Design the lower case of a 1 kg mains bench centrifuge; 5,000 a year. Datum: rotor axis, y rearward, heights from the bench, in mm. Feet are 6 high.
- Upper case: 145 × 200 in plan. The seam rises from height 15 at y −35 to 58 at y 85. Its screw bosses end at (±42, −32, 28) and (±54, 107, 62).
- Drive: three M4 studs pointing down at radius 23, at 30, 150 and 270°, seated at height 18.5. Its weight, a ring of radius 33 to 38 with two ears, 30 wide, out to x ±52, hangs at height 22 and must be caught if someone leans on the rotor.
- Boards at height 15: holes 44.5 × 69.9 about (−17, 78), mains; 36 × 45 about (35, 62.5), 12 V, whose speed trimmer at (46, 77.5) is set from below. Keep their wiring apart.
- Rear snap-ins for a 2 mm panel: 27.5 × 32 at x 27, height 31; 19.2 × 13 at x −22, height 47.
- A 7.4 drip spout ends at (−52, 85, 65); lead its water outside.

Mains parts inside call for flame-retardant ABS, and this many posts and cut-outs at 5,000 a year call for an injection mould. The wall is 2 mm, or 1.7 where the front slopes most; at the rear its 2 mm also suits the snap-in inlet and switch. Only their two cut-outs need slides.

Four hollow posts rise to the upper case's bosses, so the case screws go in from below and stay hidden. A lip along the seam locates the upper case.

Each drive stud gets a seat 3 mm thick with a hexagonal pocket beneath, 7.1 mm across flats, which keeps its M4 nut from turning. Three ribs end at height 20.5, 1.5 mm under the weight, and catch it when the rotor is pushed down.

A partition reaching height 47 stands between the rear of the mains supply and the 12 V board, and notches grip the leads. The inlet itself lies on the 12 V side, so its live and neutral leads pass over that board: both must be sleeved, and the notches in the partition hold them at height 42, well above the board at 15. The drip spout enters a pipe of 9 mm bore that passes through the floor, so the water never meets the electrics. Slots under the supply let air in.

The model, in build123d:

```python
"""Base."""

from math import cos, radians, sin, tan
from build123d import *

UP = (Align.CENTER, Align.CENTER, Align.MIN)
DRAFT, RIB_DRAFT = 1.5, 0.6
REACH = 170  # cutting forms reach this far out, well past the case
REAR_Y, REAR_LEAN = 123, 4.5
STATIONS = [(0, -77, 2.5, 16), (24, -76, 4.5, 20), (46, -71, 9, 28), (62, -58, 10, 32), (70.5, -36, 6, 28),
            (72.5, -8, 4, 18), (70.5, 22, 5, 9), (68, 55, 9, 5), (68, 88, 9, 4.5), (69, REAR_Y, 9, REAR_LEAN)]
SEAM_FRONT, SEAM_REAR = (-35, 15), (85, 58)  # y, z at the ends of the seam's sweep
BASE_WALL = 2
RIB = 1.6
LIP_IN = 1.45
LIP_T = 1.15
LIP_H = 2
FOOT_H = 6
FLOOR_Z = FOOT_H + BASE_WALL
HUMP_EDGE = 4
SCREW = 2.9
CASE_SCREW = 3.5
PILOT = 0.8
CASE_POSTS = [(-42, -32, 28), (42, -32, 28), (-54, 107, 62), (54, 107, 62)]  # x, y, z where post and boss meet
POST_BORE = 7.4
VENTS, VENT_L, VENT_W, VENT_PITCH = 7, 30, 2, 6
FLOOR_DRAINS, FLOOR_DRAIN_D = [(0, -58), (-38, -8), (38, -8)], 4
HINGE_Y = 85
DRAIN_AT = (-52, HINGE_Y)
DRAIN_Z = 69
DRAIN_BORE = 9
STUD_HOLE = 4.4
WEIGHT_R = 38
WEIGHT_Z = 22
RING_T = 5
MOUNT_R, MOUNT_Z, MOUNT_ANGLES, DOWN_STOP = 23, 18.5, (30, 150, 270), 1.5
NUT_FLATS = 7
SEAT_D = 11.5
SEAT_T = 3
MOUNTS = [(MOUNT_R * cos(radians(a)), MOUNT_R * sin(radians(a))) for a in MOUNT_ANGLES]
BOARD_Z = 15
SUPPLY_AT = (-17, 78)
SUPPLY_HOLES = [(x, y) for x in (-22.25, 22.25) for y in (-34.95, 34.95)]
BOARD_AT = (35, 58)
BOARD_HOLES = [(x, y) for x in (-18, 18) for y in (-18, 27)]
TRIM_AT, TRIM_HOLE = (11, 19.5), 3.2  # the reverse-mount speed trimmer is set from below, through base and board
INLET_AT, INLET_CUT = (27, 31), (27.5, 32)  # x, z; IEC 60320 C14 with fuse
ROCKER_AT, ROCKER_CUT = (-22, 47), (19.2, 13)
BOARD_SCREWS = [(x + dx, y + dy) for (x, y), holes in ((SUPPLY_AT, SUPPLY_HOLES), (BOARD_AT, BOARD_HOLES)) for dx, dy in holes]
PARTITION_X, PARTITION_Y, PARTITION_Z = 10.7, 64, 47  # between the mains supply and the 12 V board
GRIPS = {"live": (PARTITION_X, 73, 42, 2.4), "neutral": (PARTITION_X, 68, 42, 2.4),  # notches that pinch a lead: x, y, z, width
         "earth": (60, 62, 34, 2.2), "switch": (61, 21, 16, 3.8)}


def slope(degrees):
    return tan(radians(degrees))


def block(x, y, w, d, z0, z1, draft=RIB_DRAFT):
    """A rib, pad or pocket that is w x d at z0 and widens toward z1."""
    grow = 2 * abs(z1 - z0) * slope(draft)
    with BuildPart() as form:
        for z, more in ((z0, 0), (z1, grow)):
            with BuildSketch(Plane((x, y, z))):
                Rectangle(w + more, d + more)
        loft(ruled=True)
    return form.part


def post(x, y, d, z0, z1, draft=RIB_DRAFT):
    """A boss or bore that is d across at z0 and widens toward z1."""
    with BuildPart() as form:
        with Locations(Plane((x, y, z0), z_dir=(0, 0, z1 - z0))):
            Cone(d / 2, d / 2 + abs(z1 - z0) * slope(draft), abs(z1 - z0), align=UP)
    return form.part


def pilot_hole(x, y, screw, mouth, floor):
    return post(x, y, PILOT * screw, mouth, floor, -RIB_DRAFT)


def seam_z(y):
    t = min(max((y - SEAM_FRONT[0]) / (SEAM_REAR[0] - SEAM_FRONT[0]), 0), 1)
    return SEAM_FRONT[1] + (SEAM_REAR[1] - SEAM_FRONT[1]) * t * t * (3 - 2 * t)


def skirt(half, inset, z0, z1):
    """A round-nosed body with a flat back. Its wall passes through each (x, y, z) of the half outline and leans in by its angle."""
    rows = [(-x, *rest) for x, *rest in half[:0:-1]] + half
    spots = [Vector(row[:2]) for row in rows]
    inward = [Vector(1, -1), *(Vector(0, 0, 1).cross(b - a).normalized() for a, b in zip(spots, spots[2:])), Vector(-1, -1)]
    runs = [sum((b - a).length for a, b in zip(spots[:k], spots[1:])) for k in range(len(spots))]
    outlines = []
    for level in (z0, z1):
        points = [Vector(x, y, level) + way * (inset + (level - z) * slope(lean)) for (x, y, z, lean), way in zip(rows, inward)]
        outlines.append(Wire([Edge.make_spline(points, parameters=runs), Edge.make_line(points[-1], points[0])]))
    return Solid.make_loft(outlines, ruled=True)


def cornered(form, inset):
    return form.fillet(HUMP_EDGE - inset, form.edges().filter_by(lambda e: e.bounding_box().size.Z > 1))


def lip_wall(inset, lean):
    return cornered(skirt([(x, y, seam_z(y), lean) for x, y, *_ in STATIONS], inset, 0, 70), inset)


def base_form(inset):
    return cornered(skirt([(x, y, seam_z(y), -lean) for x, y, _, lean in STATIONS], inset, FOOT_H + inset, 68), inset)


def below_seam(lift=0):
    (y0, z0), (y1, z1) = SEAM_FRONT, SEAM_REAR
    with BuildPart() as form:
        with BuildSketch(Plane.YZ.shift_origin((0, 0, lift))):
            with BuildLine():
                Bezier(SEAM_FRONT, (y0 + (y1 - y0) / 3, z0), (y1 - (y1 - y0) / 3, z1), SEAM_REAR)
                Polyline(SEAM_REAR, (REACH, z1), (REACH, -REACH), (-REACH, -REACH), (-REACH, z0), SEAM_FRONT)
            make_face()
        extrude(amount=REACH, both=True)
    return form.part


def on_rear(x, z):
    """A place on the outside of the base's rear wall, its z pointing out."""
    return Pos(x, REAR_Y - (SEAM_REAR[1] - z) * slope(REAR_LEAN), z) * Rot(-90 - REAR_LEAN, 0, 180)


def rear_cutouts(out):
    return [Plane.XZ * block(*at, *size, 2 * BASE_WALL - on_rear(*at).position.Y, -REAR_Y - out)
            for at, size in ((INLET_AT, INLET_CUT), (ROCKER_AT, ROCKER_CUT))]


def post_wells(wider=0):
    """The hollows under the case's posts, and the bore of the pipe that leads the drip spout's water through the floor."""
    return [*[post(x, y, POST_BORE + 2 * wider, z - BASE_WALL + wider, 0) for x, y, z in CASE_POSTS], post(*DRAIN_AT, DRAIN_BORE + 2 * wider, DRAIN_Z, 0, 1)]


with BuildPart() as base:
    add(base_form(0))
    fillet(base.faces().sort_by(Axis.Z)[0].edges(), 1.5)
    add(below_seam(), mode=Mode.INTERSECT)
    with BuildPart():  # lip
        add(lip_wall(LIP_IN, 1) & below_seam(LIP_H))
        add(below_seam(-1), mode=Mode.SUBTRACT)
    add(base_form(BASE_WALL) & lip_wall(LIP_IN + LIP_T, -1), mode=Mode.SUBTRACT)
    for x, y, z in CASE_POSTS:
        add(post(x, y, POST_BORE + 2 * RIB, z, FLOOR_Z))
        add(post(x, y, CASE_SCREW + 0.4, z, FLOOR_Z), mode=Mode.SUBTRACT)
    for angle, (x, y) in zip(MOUNT_ANGLES, MOUNTS):
        add(post(x, y, SEAT_D, MOUNT_Z, FLOOR_Z))
        add(post(x, y, STUD_HOLE, MOUNT_Z, FLOOR_Z), mode=Mode.SUBTRACT)
        with BuildSketch(Plane((x, y, MOUNT_Z - SEAT_T))):  # keeps the mount's nut from turning
            RegularPolygon(NUT_FLATS / 2 + 0.05, 6, major_radius=False)
        extrude(amount=-MOUNT_Z, taper=-RIB_DRAFT, mode=Mode.SUBTRACT)
        add(Rot(0, 0, angle) * block(WEIGHT_R - RING_T / 2, 0, 2 * RING_T, RIB, WEIGHT_Z - DOWN_STOP, FLOOR_Z))  # takes a push on the rotor
    add(post(*DRAIN_AT, DRAIN_BORE + 2 * RIB, DRAIN_Z, FLOOR_Z, 1))
    add(post_wells(), mode=Mode.SUBTRACT)
    for x, y in BOARD_SCREWS:
        add(post(x, y, 2.1 * SCREW, BOARD_Z, FLOOR_Z))
        add(pilot_hole(x, y, SCREW, BOARD_Z, FLOOR_Z - 0.5), mode=Mode.SUBTRACT)
    add(post(BOARD_AT[0] + TRIM_AT[0], BOARD_AT[1] + TRIM_AT[1], TRIM_HOLE, FOOT_H, FLOOR_Z, DRAFT), mode=Mode.SUBTRACT)
    add([post(x, y, FLOOR_DRAIN_D, FOOT_H, FLOOR_Z, DRAFT) for x, y in FLOOR_DRAINS], mode=Mode.SUBTRACT)
    with BuildPart():
        add(block(PARTITION_X, REAR_Y, 1.2, 2 * (REAR_Y - PARTITION_Y), PARTITION_Z, FLOOR_Z))
        add(block(2 * INLET_AT[0] - PARTITION_X, REAR_Y - 5, 1, 8, PARTITION_Z, FLOOR_Z))  # with the partition, takes the plug's push
        for x, y, z, width in (GRIPS["earth"], GRIPS["switch"]):
            add(block(x + 5, y, 13 + width, RIB, z + 5, FLOOR_Z))
        for x, y, z, width in GRIPS.values():
            add(block(x, y, width, width, z - width / 2, z + 6), mode=Mode.SUBTRACT)
        add(base_form(BASE_WALL / 2), mode=Mode.INTERSECT)
    add(rear_cutouts(1), mode=Mode.SUBTRACT)
    with BuildSketch(Plane((*SUPPLY_AT, FOOT_H))):
        with GridLocations(0, VENT_PITCH, 1, VENTS):
            SlotOverall(VENT_L, VENT_W)
    extrude(amount=BASE_WALL, mode=Mode.SUBTRACT)

result = base.part
```
